Each of the two legs of a 1.5 t reach stacker ends in a pair of load wheels, one behind the other. Two of these parts, one on each side of the wheels, join them to the leg. Heights are from the floor; x runs rearward from the front wheel's axle.

- Axles: 20 mm diameter, at x = 0 and x = 123, 51 mm high.
- Wheels: 102 mm diameter, hubs 79 mm long.
- Leg: steel, 100 mm wide, from 70 to 140 mm high. Its end, from x = 191 to x = 271, is narrowed to 78 mm.
- A 10 mm cross plate, 80 mm wide and 65 to 128 mm high, closes the front; its front face is at x = -69.
- These parts may not stand out beyond the leg's width.
- Floor clearance at least 20 mm.
- On a sill one wheel may take the leg's whole 17 kN.
- Indoor use on concrete; 1,200 a year.

The leg's width and the wheel hub leave 10.5 mm on each side, so the cheek is 10 mm plate. It is S355, laser-cut and welded to the narrowed leg end over 80 mm.

The worst case is 17 kN on the front wheel, or 8.5 kN per cheek. Where the leg begins, 191 mm behind that axle, the cheek is 70 mm deep: 8,500 x 191 / (10 x 70² / 6) = about 200 MPa, against a yield of 355 MPa.

Ahead of this the plate drops to 24 mm above the floor, which puts material under both axle holes. The lower edge then slopes up to the leg with rounded corners, so no notch sits at the highest stress.

The program draws the axle holes at their finished 20 mm; the laser cuts them at 18 mm. They are drilled out and reamed in line to 20 mm after welding, because the weld would pull two finished holes out of line. Paint follows, with the holes plugged.

CAD program (CadQuery, mm):

```python
"""Leg cheek, drawn flat: x runs rearward, with the front axle at x = -696; y is the height from the floor."""

import cadquery as cq

CLEAR = 70
LEG_TOP = 140
LEG_TIP = -765
CHEEK_T = 10
CHEEK_END = -425
AXLES = (-696, -573)
WHEEL_D = 102


def outline(points, t):
    """A closed outline; a third number rounds that corner."""
    body = cq.Workplane("XY").polyline([p[:2] for p in points]).close().extrude(t)
    for x, y, r in (p for p in points if p[2:]):
        body = body.edges(cq.selectors.NearestToPointSelector((x, y, t / 2))).fillet(r)
    return body


points = [(LEG_TIP, 132, 6), (LEG_TIP, 60, 10), (-715, 24, 25), (-555, 24, 25), (-505, CLEAR, 20), (CHEEK_END, CLEAR), (CHEEK_END, LEG_TOP), (-640, LEG_TOP)]
holes = [(x, WHEEL_D / 2) for x in AXLES]

result = (
    outline(points, CHEEK_T)
    .faces(">Z")
    .workplane(origin=(0, 0, 0))
    .pushPoints(holes)
    .hole(20)
)
```
